- Closes an assembly opening in the side of a robot's forearm, next to the roll joint. There is one on each side, so 8,000 a year.
- Datum: centre of the cover's place on the machined side face. Along the arm 84 mm is free, up to a neighbouring cover; the face is 96 mm high.
- The opening reaches about 32 mm each way along the arm and 36 mm up and down.
- M4 threads at ±35.5 mm along and ±42 mm up and down.
- Foam gasket on a land 11 mm wide, to be squeezed from 1.5 to 1 mm; it presses back with about 50 kPa.
- The forearm works inside machines: keep the cover under 5 mm thick, screw heads apart. Coolant, chips, IP67.

With so little height, stiffness picks the material. The foam lifts the two edges with 2 × 11 × 0.05 = 1.1 N/mm. Over the 84 mm between screws, an aluminium plate of 3 mm bows by less than 0.1 mm. PC-ABS has a thirtieth of the modulus, so it would bow by about 0.4 mm, until most of the 0.5 mm squeeze is gone, and leak.

At 8,000 a year I pressure die cast it in A380, as the die can also form the stops. Round each screw hole a boss, 6.6 mm across and 1 mm high, passes through the gasket and lands on the casting, so the squeeze doesn't depend on torque. The 4.6 mm holes are cast too, and nothing needs machining.

The plate is 83.5 x 96 mm. A shallow hollow behind, 0.8 mm deep, thins the middle to 2.2 mm. The outer edge is rounded to 1 mm, and the cover is painted.

The part in build123d (millimetres):

```python
"""Link cover. Its seat on the gasket is z = 0, 1 mm out from the forearm's machined face; x runs along the arm, and z points outward."""

import math
from collections import namedtuple
from functools import cache
from build123d import *

FOREARM = 420
DRAFT = math.tan(math.radians(1.5))
GASKET = 1
CLEAR = {3: 3.4, 4: 4.5, 5: 5.5, 6: 6.6, 10: 11}


def sign(side):
    return 1 if side[0] == "+" else -1


def spot(side, level, at=(0, 0)):
    """A point from its level along the side's axis and its two other coordinates, in the order x, y, z."""
    point = list(at)
    point.insert("XYZ".index(side[-1]), level)
    return Vector(*point)


def facing(side, level, at=(0, 0)):
    """The plane at that level that looks toward that side."""
    return Plane(spot(side, level, at), (0, 1, 0) if side[1] == "X" else (1, 0, 0), spot(side, sign(side)))


def polar(radius, degrees, at=(0, 0)):
    return at[0] + radius * math.cos(math.radians(degrees)), at[1] + radius * math.sin(math.radians(degrees))


def four(u, v, at=(0, 0)):
    return [(at[0] + a * u, at[1] + b * v) for a, b in ((1, 1), (-1, 1), (-1, -1), (1, -1))]


def oblong(u0, u1, v0, v1, r):
    """The corners of a rounded rectangle. An outline is a taut line round circles (u, v, r), anticlockwise; r is negative in a hollow."""
    return [(u1 - r, v1 - r, r), (u0 + r, v1 - r, r), (u0 + r, v0 + r, r), (u1 - r, v0 + r, r)]


def grown(corners, by):
    return [(u, v, r + by) for u, v, r in corners]


def tangents(corners):
    """For each circle of an outline, the bearings from its centre at which the line arrives and leaves."""
    leave = [math.degrees(math.atan2(b[1] - a[1], b[0] - a[0]) - math.acos((a[2] - b[2]) / math.dist(a[:2], b[:2])))
             for a, b in zip(corners, corners[1:] + corners[:1])]
    return [(a, a + ((b - a) % 360 if c[2] >= 0 else -((a - b) % 360))) for c, a, b in zip(corners, leave[-1:] + leave, leave)]


def outline(axis, level, corners):
    if len(corners) == 1:
        return Wire.make_circle(corners[0][2], facing("+" + axis[-1], level, corners[0][:2]))
    arcs = [[spot(axis, level, polar(c[2], t, c)) for t in (a, (a + b) / 2, b)] for c, (a, b) in zip(corners, tangents(corners))]
    edges = []
    for corner, arc, following in zip(corners, arcs, arcs[1:] + arcs[:1]):
        edges += ([Edge.make_three_point_arc(*arc)] if corner[2] else []) + [Edge.make_line(arc[2], following[0])]
    return Wire(edges)


def stack(axis, corners, *levels):
    """A drafted body: the outline at each (level, growth), joined by straight flanks."""
    return Solid.make_loft([outline(axis, level, grown(corners, by)) for level, by in levels], ruled=True)


def rod(axis, at, diameter, start, end, taper=0):
    """A cylinder, or a cone that loses taper of its radius per millimetre toward the end."""
    plane, length = facing("+-"[end < start] + axis[-1], start, at), abs(end - start)
    return Solid.make_cone(diameter / 2, diameter / 2 - taper * length, length, plane) if taper else Solid.make_cylinder(diameter / 2, length, plane)


def rim(shape, axis, *levels):
    """The edges of a shape that lie flat at these levels."""
    k = "XYZ".index(axis)
    return [e for e in shape.edges() if any(all(abs(tuple(e @ t)[k] - level) < 1e-4 for t in (0, 0.3, 0.7)) for level in levels)]


def softened(shape, axis, *rounds):
    """The shape with its edges at each (level, radius) rounded."""
    for level, radius in rounds:
        shape = shape.fillet(radius, rim(shape, axis, level))
    return shape


def machine(cuts):
    """Takes the features off the part that is being built."""
    if cuts:
        add([solid for cut in cuts for solid in cut.solids()], mode=Mode.SUBTRACT)


ELBOW_NOSE = 94.5
J4_FACE = ELBOW_NOSE + 1
FORE_REAR = J4_FACE - FOREARM
FORE_SEAM = -241
FORE_HIGH = 48
LINK_X, LINK_HOLES = (FORE_REAR + FORE_SEAM) / 2, four(35.5, 42)
COVER_SEAT = 4
STOP_D = 6.6
LIMITER_D = 6
KNURL = 0.08
Shell = namedtuple("Shell", "outside room screws moulded", defaults=(False,))


def cover(parts, cuts=()):
    with BuildPart() as part:
        add(parts.outside)
        add(parts.room, mode=Mode.SUBTRACT)
        if parts.moulded:
            add([rod("Z", at, LIMITER_D - KNURL, 0, COVER_SEAT) for at in parts.screws], mode=Mode.SUBTRACT)
        else:
            add([rod("Z", at, STOP_D, 0, -GASKET, DRAFT) for at in parts.screws])
            add([rod("Z", at, CLEAR[4] + 0.1, -GASKET, COVER_SEAT + 1, DRAFT / 2) for at in parts.screws], mode=Mode.SUBTRACT)
        machine(cuts)
    return part.part


PLATE_THICK = 3


def flange_plate(corners):
    return softened(stack("Z", corners, (0, 0), (PLATE_THICK, -0.1)), "Z", (PLATE_THICK, 1))


@cache
def link_shell():
    half = FORE_SEAM - LINK_X
    return Shell(flange_plate(oblong(-half, half, -FORE_HIGH, FORE_HIGH, 2)), stack("Z", oblong(-28, 28, -32, 32, 8), (-1, 0.2), (0.8, 0)), LINK_HOLES)


@cache
def make_link_cover():
    return cover(link_shell())


result = make_link_cover()
```
